A drone's tilting camera head hangs between two cheeks. You have the right half of that bracket. Datum in mm: tilt axis at the centre plane; measure out along the axis, back and up.

The head's side is 11.3 out at most, with a 6.25 bore through a 1.2 wall. The head tilts through 90 degrees, and its back sweeps 14.2 round the axis. Three 0.5 wires and one 1.2 lead come out through that bore and must reach a hole in the nose floor, 8 across by 4.5, centred 21.6 back.

The nose floor is 16.6 up. It gives a 1.4 mm screw from above at 13.6 out, 21.6 back, and a 1.6 pin, 1.2 long, at 8.6 out. Body walls stand 18.4 out, but only from 18 back on, and 26.4 back. The belly cover lies 7.5 below the axis, from 23.5 back on. The left half meets yours at the centre plane, with 1.6 pins, 1.3 long, at (24 back, 8 up) and (19.2 back, -4.4 up), and a 1.4 mm tie screw at (22.9 back, -3.4 up).

The unit weighs 12 g and sees 14 g landings, 1.6 N, plus side knocks. 100,000 a year.

The leads decide the shape. They have to leave along the tilt axis, or tilting would drag them about, so the trunnion is hollow and so is everything behind it.

I mould the half in ABS as a hollow body with 1.2 mm walls, open towards the centre, so the leads can be laid in before the halves close. The trunnion is just under 6 mm across and reaches in to 9.8 mm, right through the head's wall. Its 3.6 mm bore takes all four leads, and a slot at the back lets them turn towards the bridge and up through a notch under the nose floor.

The cheek is a round drum of 8.7 mm radius, with its inner face 11.6 mm out, so it clears the head by 0.3 mm. Two ribs run from cheek to bridge and carry side knocks into the thicker part.

The bridge has holes for the pins and pilots for the screws. A shallow hollow in the cheek's front is decoration.

CAD program (FreeCAD, mm):

```python
"""Yoke right: x back, y up. The last step mirrors it, so out is -z in the finished part."""

import math
import FreeCAD as App
import Part
from FreeCAD import Vector

WALL = 1.2
DRAFT, SHUT_OFF = math.tan(math.radians(1)), math.tan(math.radians(3))  # of walls, and of edges at which the mould's halves meet
PILOT_D = 1.1
HEAD_ROOM_D = 3.0
PILOT_DEPTH = 4.5
DOWEL_D, DOWEL_H, DOWEL_PLAY = 1.6, 1.3, 0.12  # moulded pins that locate the screwed joints
TRAY_Z = 37.6
TILT_Z = 21
TRUNNION_D = 6
TRUNNION_FROM = 9.8
TRUNNION_BORE = 3.6
CHEEK_R, CHEEK_X, CHEEK_EDGE = 8.7, (11.6, 19.2), 1.2
DIMPLE_ROWS, DIMPLE_W, DIMPLE_DEPTH = (6.9, 4.8, 2.5), 3, 0.7  # hollow in the cheek: heights of its top, shoulders and tip
CHEEK_TAIL = [(14.5, -4), (14.5, 6.2)]  # (back, up)
LINK, LINK_X = [(11, -3.3), (20, -3.3), (20, 5.5), (11, 5.5)], 16.8
STRINGERS = [(9, 21, -3, -1.3), (9, 25.4, 3.7, 5.2)]  # carry a side knock on the cheek into the bridge
BRIDGE, BRIDGE_X = [(17.2, -6.5), (26, -6.5), (26, TRAY_Z - TILT_Z), (17.2, TRAY_Z - TILT_Z)], 17
YOKE_SCREW_X, YOKE_MID, YOKE_TIE, YOKE_CABLE_HOLE = 13.6, 21.6, (22.9, -3.4), (8, 4.5)
YOKE_PEG_X, YOKE_DOWELS = 8.6, [((24, 8), (22.6, 25.4, 6.6, 9.4)), ((19.2, -4.4), (17.9, 21, -5.8, -3))]  # each dowel with its pad


def polar(r, angle):
    return r * math.cos(math.radians(angle)), r * math.sin(math.radians(angle))


def rect(x0, x1, y0, y1):
    return [(x0, y0), (x1, y0), (x1, y1), (x0, y1)]


def centred(x, y, w, h):
    return rect(x - w / 2, x + w / 2, y - h / 2, y + h / 2)


def inset(points, d):
    """An anticlockwise outline moved inward by d."""
    moved = []
    for a, b, c in zip([points[-1], *points], points, [*points[1:], points[0]]):
        u, v = (Vector(*b) - Vector(*a)).normalize(), (Vector(*c) - Vector(*b)).normalize()
        k = d / (1 + u.dot(v))
        moved.append((b[0] - k * (u.y + v.y), b[1] + k * (u.x + v.x)))
    return moved


def ring(points, z, r=0):
    """A closed outline at height z; r rounds its corners."""
    corners = [Vector(x, y, z) for x, y in points]
    if not r:
        return Part.makePolygon([*corners, corners[0]])
    arcs = []
    for a, b, c in zip([corners[-1], *corners], corners, [*corners[1:], corners[0]]):
        u, v = (a - b).normalize(), (c - b).normalize()
        w = (u + v).normalize()
        half = math.acos(w.dot(u))
        t = r / math.tan(half)
        arcs.append((b + u * t, b + w * (r / math.sin(half) - r), b + v * t))
    edges = []
    for arc, following in zip(arcs, [*arcs[1:], arcs[0]]):
        edges.append(Part.Arc(*arc).toShape())
        edges.append(Part.LineSegment(arc[2], following[0]).toShape())
    return Part.Wire(edges)


def tower(points, *levels, r=0):
    """An outline carried through levels (z, inset); r rounds its corners."""
    return Part.makeLoft([ring(inset(points, d), z, r and max(r - d, 0.3)) for z, d in levels], True, True)


def rib(points, root, tip, r=0):
    """A drafted rib or pocket with this outline at its tip."""
    return tower(points, (root, -abs(tip - root) * DRAFT / 1.5), (tip, 0), r=r)


def opening(points, root, tip):
    """A notch with this outline at its tip. Its sides lean, so that the mould's halves can shut on them."""
    return tower(points, (root, -abs(tip - root) * SHUT_OFF), (tip, 0))


def cone(at, z0, z1, d0, d1):
    return Part.makeCone(d0 / 2, d1 / 2, abs(z1 - z0), Vector(at[0], at[1], z0), Vector(0, 0, z1 - z0))


def pin(at, z0, z1, d):
    return Part.makeCylinder(d / 2, abs(z1 - z0), Vector(at[0], at[1], z0), Vector(0, 0, z1 - z0))


def peg(at, root, tip, d):
    """A drafted boss or bore, d across at its tip."""
    return cone(at, root, tip, d + 1.5 * abs(tip - root) * DRAFT, d)


def pilot(at, mouth, way, depth=PILOT_DEPTH):
    """A tapping screw's pilot hole with its lead-in."""
    return [pin(at, mouth, mouth + way * depth, PILOT_D), cone(at, mouth, mouth + way * 0.3, PILOT_D + 0.4, PILOT_D)]


def dowel_hole(at, mouth, way, depth=DOWEL_H + 0.3):
    return pin(at, mouth, mouth + way * depth, DOWEL_D + DOWEL_PLAY)


def cheek_ring(d, z):
    r = CHEEK_R - d
    a, b = [(x - d, y - math.copysign(0.75 * d, y)) for x, y in CHEEK_TAIL]
    p, q = polar(r, 82), polar(r, -58)
    p, q, a, b = [Vector(x, y, z) for x, y in (p, q, a, b)]
    return Part.Wire([
        Part.Arc(p, Vector(-r, 0, z), q).toShape(),
        Part.LineSegment(q, a).toShape(),
        Part.LineSegment(a, b).toShape(),
        Part.LineSegment(b, p).toShape(),
    ])


def yoke_body(d=0):
    """Cheek, link and half of the bridge: x back, y up, z out along the tilt axis."""
    inner, outer = CHEEK_X
    e = CHEEK_EDGE * (1 - 0.6 * d / WALL)
    cheek = Part.makeLoft([
        cheek_ring(d, inner - d),
        cheek_ring(d + 0.12, outer - d - e),
        cheek_ring(d + 0.12 + 0.3 * e, outer - d - 0.3 * e),
        cheek_ring(d + 0.12 + e, outer - d),
    ], True, True)
    link = tower(LINK, (-1 if d else inner, d - 0.15 * bool(d)), (LINK_X - d, d + 0.1))
    bridge = tower(BRIDGE, (-d, d), (BRIDGE_X - d, d + 0.2), r=1.6)
    return cheek.fuse([link, bridge])


def yoke_cable_notch():
    return opening(centred(YOKE_MID, TRAY_Z - TILT_Z, YOKE_CABLE_HOLE[1], 4), -1, YOKE_CABLE_HOLE[0] / 2)


def yoke_side_holes():
    """In the bridge's top: the mounting screw's pilot, and the hole for the nose floor's pin."""
    place = App.Placement(Vector(YOKE_MID, TRAY_Z - TILT_Z, YOKE_SCREW_X), App.Rotation(Vector(1, 0, 0), -90))
    tools = [*pilot((0, 0), 0, -1), dowel_hole((0, YOKE_SCREW_X - YOKE_PEG_X), 0, -1, WALL + 0.2)]
    return [tool.transformed(place.toMatrix()) for tool in tools]


def cheek_dimple():
    """The shield-shaped hollow in the cheek's front."""
    (top, knee, tip), half, z = DIMPLE_ROWS, DIMPLE_W / 2, sum(CHEEK_X) / 2 - 0.3
    shield = [(tip, z - 0.3), (tip, z + 0.3), (knee, z + half), (top, z + half), (top, z - half), (knee, z - half)]
    outline = Part.makePolygon([Vector(-30, y, h) for y, h in [*shield, shield[0]]])
    return Part.Face(outline).extrude(Vector(26, 0, 0)).cut(pin((0, 0), 0, 30, 2 * (CHEEK_R - DIMPLE_DEPTH)))


def tie_well():
    return peg(YOKE_TIE, BRIDGE_X, PILOT_DEPTH + WALL, HEAD_ROOM_D)


def yoke_half():
    top, tie, (back, bottom) = TRAY_Z - TILT_Z, YOKE_TIE, BRIDGE[1]
    yoke = yoke_body().cut([yoke_body(WALL), yoke_cable_notch()])
    within = yoke_body(WALL / 3)
    yoke = yoke.fuse([rib(rect(*stringer), CHEEK_X[1], CHEEK_X[0]).common(within) for stringer in STRINGERS])
    backing = rib(rect(-9, -3, DIMPLE_ROWS[2] - 0.8, 9), CHEEK_X[1], CHEEK_X[0]).common(within)  # keeps the wall behind the hollow
    yoke = yoke.fuse(backing.cut(peg((0, 0), CHEEK_X[0] - 1, CHEEK_X[1], 2 * (CHEEK_R - DIMPLE_DEPTH - WALL))))
    # trunnion, and the bosses of the mounting and tie screws
    yoke = yoke.fuse([
        peg((0, 0), CHEEK_X[1] - 0.6, TRUNNION_FROM + 0.3, TRUNNION_D - 0.05),
        cone((0, 0), TRUNNION_FROM + 0.3, TRUNNION_FROM, TRUNNION_D - 0.05, TRUNNION_D - 0.6),
    ])
    yoke = yoke.fuse(rib(rect(YOKE_MID - 1.6, YOKE_MID + 1.6, top - 5.4, top - 0.6), BRIDGE_X - 0.6, YOKE_SCREW_X - 1.7))
    yoke = yoke.fuse(rib(rect(tie[0] - 2.5, back - 0.7, bottom + 0.7, tie[1] + 2.5), BRIDGE_X - 0.6, 0, 1.2))
    for at, pad in YOKE_DOWELS:
        yoke = yoke.fuse(rib(rect(*pad), BRIDGE_X - 0.6, 0))
        yoke = yoke.cut(dowel_hole(at, 0, 1))
    yoke = yoke.cut([tie_well(), *yoke_side_holes(), cheek_dimple()])
    yoke = yoke.cut([
        peg((0, 0), TRUNNION_FROM, CHEEK_X[1] - WALL, TRUNNION_BORE),
        rib(rect(0, 4, -1.3, 1.3), TRUNNION_FROM, CHEEK_X[1] - WALL),
        *pilot(tie, 0, 1),
    ])
    return yoke.removeSplitter()


shape = yoke_half()

result = shape.mirror(Vector(0, 0, 0), Vector(0, 0, 1))
Part.show(result)
```
